Each spray boom of a drone plugs by hand into this piece, which sits on a horizontal 16 mm tube and is bonded to it. With the tube's axis as datum, the boom's round spigot, 13.96 mm in diameter, lies square to the tube from 12 to 33 mm out, where its 20 mm shoulder must seat; an M6 thumb screw, 25 mm long with a 12 mm collar, crosses the spigot at 23 mm, parallel to the tube, and an M4 x 10 screw from the back locks the tube. With its strut undone the boom puts about 2 N m on the joint, spray and grit get in, and 400 are needed a year.

I turn this from 26 mm 6061 bar along the boom's axis, then mill and bore across it.

The spigot's bore is 14 mm and ends 11 mm from the tube's axis. That leaves 1 mm beyond the spigot, so the shoulder seats first, and 3 mm of metal before the tube's 16.1 mm bore. Both bores have lead-ins.

The thumb screw must hold the boom in and stop it turning, so it passes right through. The near wall has a 6.1 mm hole and a flat 13 mm seat for the collar, 11.5 mm from the axis. The far wall is 6 mm thick and carries the thread, six turns of M6.

The back reaches 15 mm behind the tube's axis and gives the M4 screw about 7 mm of thread. It is rounded to 4 mm. Anodising resists the spray.

The model, in CadQuery:

```python
"""Boom holder."""

import cadquery as cq

LEAD = 0.5  # lead-in chamfer of bores and spigots
BOND = 0.1  # room for epoxy, on the diameter
CROSS_LEAD = 1.2  # countersinks of cross bores in round fittings
BAR_D = 16
HOLDER_D, HOLDER_BACK, HOLDER_FLOOR, HOLDER_MOUTH = 26, 15, 11, 33
KNOB_X = 23
KNOB_HOLE = 6.1
KNOB_SEAT_D = 13
KNOB_SEAT_Y = 11.5
FORK_SPIGOT_D = 14


def tube_seat(d, across):
    """The cutter of a cross bore along Y with a lead-in at both ends, in a fitting of that diameter."""
    spare = 1  # the 90 degree countersinks run on past the fitting
    end = across / 2 + spare
    neck = across / 2 - CROSS_LEAD
    mouth = d / 2 + CROSS_LEAD + spare
    return (
        cq.Workplane("XY")
        .polyline([(0, -end), (mouth, -end), (d / 2, -neck), (d / 2, neck), (mouth, end), (0, end)])
        .close()
        .revolve(360, (0, 0), (0, 1))
    )


BAR_SEAT = BAR_D + BOND

# turned body with the bore for the fork spigot
holder = (
    cq.Workplane("YZ", origin=(-HOLDER_BACK, 0, 0))
    .circle(HOLDER_D / 2)
    .extrude(HOLDER_BACK + HOLDER_MOUTH)
    .faces("<X")
    .edges()
    .fillet(4)
)
spigot_bore = (
    cq.Workplane("YZ", origin=(HOLDER_FLOOR, 0, 0))
    .circle(FORK_SPIGOT_D / 2)
    .extrude(HOLDER_MOUTH - HOLDER_FLOOR)
)
holder = holder.cut(spigot_bore).faces(">X").edges().chamfer(LEAD)

# seat of the bar and the small hole behind it
holder = holder.cut(tube_seat(BAR_SEAT, HOLDER_D))
holder = holder.cut(cq.Workplane("YZ").circle(4 / 2).extrude(-HOLDER_BACK))

# knob seat and its holes
knob_seat = (
    cq.Workplane("XZ", origin=(KNOB_X, -KNOB_SEAT_Y, 0))
    .circle(KNOB_SEAT_D / 2)
    .extrude(HOLDER_D)
)
knob_hole = cq.Workplane("XZ", origin=(KNOB_X, 0, 0)).circle(KNOB_HOLE / 2).extrude(HOLDER_D)
far_hole = cq.Workplane("XZ", origin=(KNOB_X, 0, 0)).circle(6 / 2).extrude(-HOLDER_D)
holder = holder.cut(knob_seat).cut(knob_hole).cut(far_hole)

result = holder
```
